- Covers two radio aerials on a vehicle's front deck and holds an ultrasonic sensor that looks forward.
- Datum: deck surface, on the centre line, at the front face of the hood behind; y forward, z up.
- Hood: upright face, 42 mm high. It slides sideways for service and must not rub.
- Deck: its front edge is an R758 arc that reaches y = 135 in the middle. Screw heads 10.5 mm across at x = ±135 stay reachable.
- Aerials: 40 mm across, 12 high, at x = ±58, y = 58. They need a free radio path.
- Sensor: M18 × 40 body, axis at z = 18, with a 25 mm nut behind the wall. Its lead goes down at y = 35.
- Deck holes for M4 from below: x = ±94, y = 21 and 93.
- A hand may press on top with 50 N.
- 300 a year, indoors.

The aerials rule out metal, and the shape is a closed box with inner bosses, so it is moulded in ABS with 3 mm walls. It is 222 wide, 124 deep and 39 high, just below the hood. The walls have 1.5° of draft, and the outer edges R9.

The rear face stands 1 mm clear of the hood. The gate goes there: its mark is hidden and touches nothing, and the rim seats cleanly on the deck.

Four bosses take heat-set M4 inserts, so the screws come from below and none shows. The bosses are cored to within 3 mm of the outer surface, to limit sink marks on top.

The sensor's 18.5 mm hole lies across the mould's opening direction. It is drilled afterwards, which saves a slide in the tool. It is square to the drafted wall, so the nut seats flat.

Under 50 N the top gives at most 0.18 × 50 × 118²/(2,300 × 3³) = 2 mm without ribs, and the aerials lie 24 mm below it.

The part in CadQuery (millimetres):

```python
"""Sensor housing. The origin lies at deck height in the vehicle's centre, 420 behind the hood's front face; y points to the rear, z up."""

import math
import cadquery as cq


def polar(r, angle):
    return (r * math.cos(math.radians(angle)), r * math.sin(math.radians(angle)))


def four(x, y, centre=(0, 0)):
    return [(centre[0] + i * x, centre[1] + j * y) for j in (1, -1) for i in (1, -1)]


HOOD_FRONT = -420
POD_W, POD_FRONT, POD_H, POD_T, POD_R, POD_DRAFT = 222, -545, 39, 3, 9, 1.5
POD_SCREWS = four(94, 36, (0, -477))
POD_GAP = 1  # to the hood: room for the gate's vestige on its rear face
SONAR_HOLE = 18.5
SONAR_Z = 18
RIGHT = (1, 0, 0)

SONAR_SEAT = cq.Plane((0, POD_FRONT, 0), RIGHT, (0, *polar(1, 180 - POD_DRAFT)))


def pod_form(wall):
    depth = HOOD_FRONT - POD_GAP - POD_FRONT
    return (
        cq.Workplane("XY")
        .center(0, POD_FRONT + depth / 2)
        .rect(POD_W - 2 * wall, depth - 2 * wall)
        .extrude(POD_H - wall, taper=POD_DRAFT)
        .edges("not <Z")
        .fillet(POD_R - wall)
    )


def pod_shell():
    outside, inside = pod_form(0), pod_form(POD_T)
    screws = cq.Workplane("XY").pushPoints(POD_SCREWS)
    # cored bosses for heat-set inserts
    bosses = screws.eachpoint(cq.Solid.makeCone(4.6, 5, POD_H - 1))
    cores = screws.eachpoint(cq.Solid.makeCone(2.3, 1.9, POD_H - POD_T))
    inserts = screws.circle(5 / 2).extrude(9)
    return outside.cut(inside).union(bosses).cut(cores).cut(inserts)


shell = pod_shell()
sonar = cq.Workplane(SONAR_SEAT).center(0, SONAR_Z).circle(SONAR_HOLE / 2).extrude(-2 * POD_T)
pod = shell.cut(sonar)

result = pod
```
